A socket sits in the 0.91 mm steel top sheet of a stackable battery module, and the next module's plug presses on it through a foam ring, with an estimated 40 N; the ring is squeezed from 5 to 3 mm and must keep 25% for IP65, so the socket may sink by 0.75 mm at most. This part holds the sheet up from below along a line from front to back, 53 mm from the socket's centre, while an end frame supports the sheet 48.6 mm beyond that centre. Measured from the line, the socket's weld nuts begin 25 mm away, the walls are 353 mm apart with 348 mm of flat sheet between their bends, and 40 mm is free below; 30,000 a year are coated in the oven with the case.

Left alone, the thin top sheet could sag under the plug and cost the foam ring too much of its squeeze. A hat section of 0.91 mm DC01 steel, spot welded beneath, gives the sheet depth where it has none. With it the socket sits in a strip of sheet only 79 mm wide, between this part's flange and the end frame.

The hat is 24 mm wide and 14 mm high, with a second moment of about 2000 mm4. If it took the whole 40 N at mid-span, it would bend by 40 x 353^3 / (48 x 210,000 x 2000) = 0.09 mm, against 0.75 mm allowed. The sheet's own give comes on top and is to be tested.

At 344 mm long it ends 2 mm before the bend at each wall, so it lies flat. The 11 mm flanges take the spot welds and stay 2 mm clear of the socket's nuts.

The model, in OpenSCAD:

```openscad
// Hood stiffener. Holds the socket up against the next tier's plug and seal.
// Drawn upside down: the flanges, at z = 0, go up against the top sheet; x runs from front to back.

$fn = 96;

SHEET = 0.91;
STIFFENER_SIZE = [344, 24];
RAIL_H = 14;
RAIL_FLANGE = 11;
RAIL_R = 1.5;

eps = 1;

// The space under the sheet, with its bends rounded
module underside(width, thickness, toe) {
    depth = 10;
    inside = width - 2 * thickness;
    offset(r = RAIL_R)
        offset(r = -(2 * RAIL_R + thickness))
            offset(delta = RAIL_R + thickness)
                union() {
                    translate([-toe - depth, -depth])
                        square([2 * (toe + depth), depth]);
                    translate([-inside / 2, -depth / 2])
                        square([inside, RAIL_H - thickness + depth / 2]);
                }
}

module hat(length, width, thickness = SHEET) {
    toe = width / 2 + RAIL_FLANGE;
    rotate([90, 0, 90])
        linear_extrude(height = length, center = true)
            intersection() {
                difference() {
                    offset(r = thickness)
                        underside(width, thickness, toe);
                    underside(width, thickness, toe);
                }
                translate([-toe, -eps])
                    square([2 * toe, RAIL_H + 2 * eps]);
            }
}

hat(STIFFENER_SIZE[0], STIFFENER_SIZE[1]);
```
